On the right of a tray robot, this bracket joins the chassis to a rail that leans back 11.5 degrees. The flat chassis pad has M6 threads 148 and 168 mm from the robot's centreline, 62 mm ahead of and 18 mm behind the axle; the rail's middle meets the pad 26 mm ahead of it. Along the rail from there, a hollow beam (inside 43 x 9.5 mm) begins at 237 mm. Its bearing face lies 218 mm out, with M6 screws at 249 and 321 mm. At 84 mm a tray arm bears 194 mm out, with M6 at ±6 mm and 4 mm pins at ±17 mm; its 200 N act 150 mm out. Covers take an M4 at 156 mm and a 2.9 mm screw at 39 mm. Two 3 mm ribs are welded along its edges. A side push brings 52 N, 830 mm above the pad. We build 2,000 a year.

If the rail's top is held from turning, the side push bends the leg at the tray arm by about 52 N × 331 mm = 17 N m, and the arm's load adds 200 N × 47 mm = 9 N m. Where the four tray-arm holes cross the 46 mm leg, 26 mm of metal is left. In 6 mm plate that is 156 mm³, so about 170 MPa even without the ribs. S355 carries that, and the ribs add the stiffness.

The plate is laser-cut and folded. A flange lies on the pad under four M6, and the leg rises from it, leaning with the rail. The tray arm wants its seat 194 mm out and the beam 218 mm, so a joggle of 24 mm links the two below the beam.

Above it the leg narrows to a 42 mm tongue, which slides into the beam with 0.5 mm to spare on each side. Its tip is chamfered to find the opening. At 6 mm, the plate is thick enough to tap M6 directly for the beam and the tray arm.

The part in CadQuery (millimetres):

```python
"""Right foot bracket.

The origin lies on the floor under the axle, on the robot's centreline; the front is -y and the left is +x.
The chassis pad, the top of a wheel arch, is at z = 185. Along the rail, u counts from the floor and is 189 at the pad;
v counts across the rail, toward the rear.
"""

import math
import cadquery as cq

SIDES = (1, -1)  # left, right
WALL = 3
CLEAR = {3: 3.4, 4: 4.5, 5: 5.5, 6: 6.6}
BEND_R = {2: 2, 3: 3, 6: 9}  # inside radius by thickness
SHRUNK_CLEAR = {3: 3.8, 4: 5}  # wider holes for the screws of a long moulded cover, whose shrinkage varies
LEAN, RAIL_Y = 11.5, -64
RAIL = cq.Location((0, RAIL_Y, 0), (-LEAN, 0, 0))
RAIL_X = 218
RAIL_MID_X = 235
RAIL_T = 27
RAIL_SCREW_U, COVER_END_U = (345, 610, 975), (228, 1008)  # hold the inner cover, and both ends of the side cover, on the frame
BEAM_BACK = 7
BEAM_X = RAIL_MID_X - RAIL_T + WALL
BEAM_U0 = 426
TONGUE_W = 42
TONGUE_LOW = (438, 510)
BRACKET_T, BRACKET_X = 6, RAIL_X - RAIL_T + WALL
FOOT_JOGGLE = (365, 410)
LEG_W, FOOT_FLANGE_X, FOOT_FLANGE_Y, FOOT_KNEE_Y = 46, (136, 178), (-72, 28), (-46, -3)
FOOT_BOLTS = [(x, y) for x in (148, 168) for y in (-62, 18)]
EDGE_RIB_GAP = 2
ARM_U = (273, 485, 736)
ARM_BOLT_V, ARM_PIN_V, ARM_PIN = 6, 17, (4, 12)  # two screws clamp each arm, and two spring pins take its moment
ARCH_Z = 185


def outline(*corners):
    """A sketch through the corners (x, y) or (x, y, radius)."""
    points = [c[:2] for c in corners]
    sketch = cq.Sketch().polygon([*points, points[0]])
    for x, y, *radius in corners:
        if radius:
            sketch = sketch.reset().vertices(cq.selectors.NearestToPointSelector((x, y, 0))).fillet(radius[0])
    return sketch.reset()


def beside(points, gap, radius):
    """The corners of a line with bends of that radius, moved gap to its left."""
    ways = [(cq.Vector(*b) - cq.Vector(*a)).normalized() for a, b in zip(points, points[1:])]
    corners = []
    for point, before, after in zip(points, [ways[0], *ways], [*ways, ways[-1]]):
        p = cq.Vector(*point) + cq.Vector(-before.y - after.y, before.x + after.x) * (gap / (1 + before.dot(after)))
        turn = before.cross(after).z
        corners.append((p.x, p.y, radius - gap * math.copysign(1, turn)) if abs(turn) > 1e-6 else (p.x, p.y))
    return corners


def bent(points, thickness):
    """The section of a folded sheet about its middle line."""
    radius = BEND_R[thickness] + thickness / 2
    return outline(*beside(points, thickness / 2, radius), *beside(points, -thickness / 2, radius)[::-1])


def both_sides(points):
    return [(s * x, y) for s in SIDES for x, y in points]


def on_rail(y, z):
    """(v, u) of a point that is given by its y and z."""
    return (RAIL.inverse * cq.Location((0, y, z))).toTuple()[0][1:]


def arm_holes(levels):
    """Diameter and places (v, u) of the threads, then of the pin holes, for the tray arms at those heights."""
    return [(d, both_sides([(v, u) for u in levels])) for d, v in ((6, ARM_BOLT_V), (ARM_PIN[0], ARM_PIN_V))]


BRACKET_MID, TONGUE_MID = BRACKET_X + BRACKET_T / 2, BEAM_X + BEAM_BACK + BRACKET_T / 2


def make_left_foot_bracket():
    """Stands on a wheel arch, leans with the rail and steps out into the beam."""
    knee_z, top, w, leg = ARCH_Z + 3 * BRACKET_T, TONGUE_LOW[1] + 12, TONGUE_W / 2, LEG_W / 2
    (x0, x1), (y0, y1), (knee0, knee1) = FOOT_FLANGE_X, FOOT_FLANGE_Y, FOOT_KNEE_Y
    toe, heel = [on_rail(y, knee_z) for y in FOOT_KNEE_Y]
    flange = bent([(x0, ARCH_Z + BRACKET_T / 2), (BRACKET_MID, ARCH_Z + BRACKET_T / 2), (BRACKET_MID, knee_z)], BRACKET_T)
    sole = outline((x0, y0, 6), (x1, y0, 6), (x1, knee0, 2), (RAIL_X, knee0), (RAIL_X, knee1), (x1, knee1, 2), (x1, y1, 6), (x0, y1, 6))
    joggle = bent([(BRACKET_MID, 150), (BRACKET_MID, FOOT_JOGGLE[0]), (TONGUE_MID, FOOT_JOGGLE[1]), (TONGUE_MID, top)], BRACKET_T)
    edge = [(leg, COVER_END_U[0]), (leg, BEAM_U0 - EDGE_RIB_GAP), (w, BEAM_U0 - EDGE_RIB_GAP), (w, top - 5), (w - 2, top)]
    side = outline(toe, heel, *edge, *[(-v, u) for v, u in reversed(edge)])

    foot = (
        cq.Workplane("XZ")
        .placeSketch(flange)
        .extrude(100, both=True)
        .intersect(cq.Workplane("XY").placeSketch(sole).extrude(2 * ARCH_Z))
        .cut(cq.Workplane("XY", origin=(0, 0, ARCH_Z - 1)).pushPoints(FOOT_BOLTS).circle(CLEAR[6] / 2).extrude(BRACKET_T + 2))
    )

    # the upright is drawn along the rail, then leaned with it
    upright = (
        cq.Workplane("XZ")
        .placeSketch(joggle)
        .extrude(80, both=True)
        .intersect(cq.Workplane("YZ").placeSketch(side).extrude(300))
    )
    for d, places in (*arm_holes(ARM_U[:1]), (6, [(0, u) for u in TONGUE_LOW]), (4, [(0, RAIL_SCREW_U[0])]), (SHRUNK_CLEAR[3], [(0, COVER_END_U[0])])):
        upright = upright.cut(cq.Workplane("YZ").pushPoints(places).circle(d / 2).extrude(300))

    return foot.union(upright.rotate((0, 0, 0), (1, 0, 0), -LEAN).translate((0, RAIL_Y, 0)))


result = make_left_foot_bracket().mirror("YZ")
```
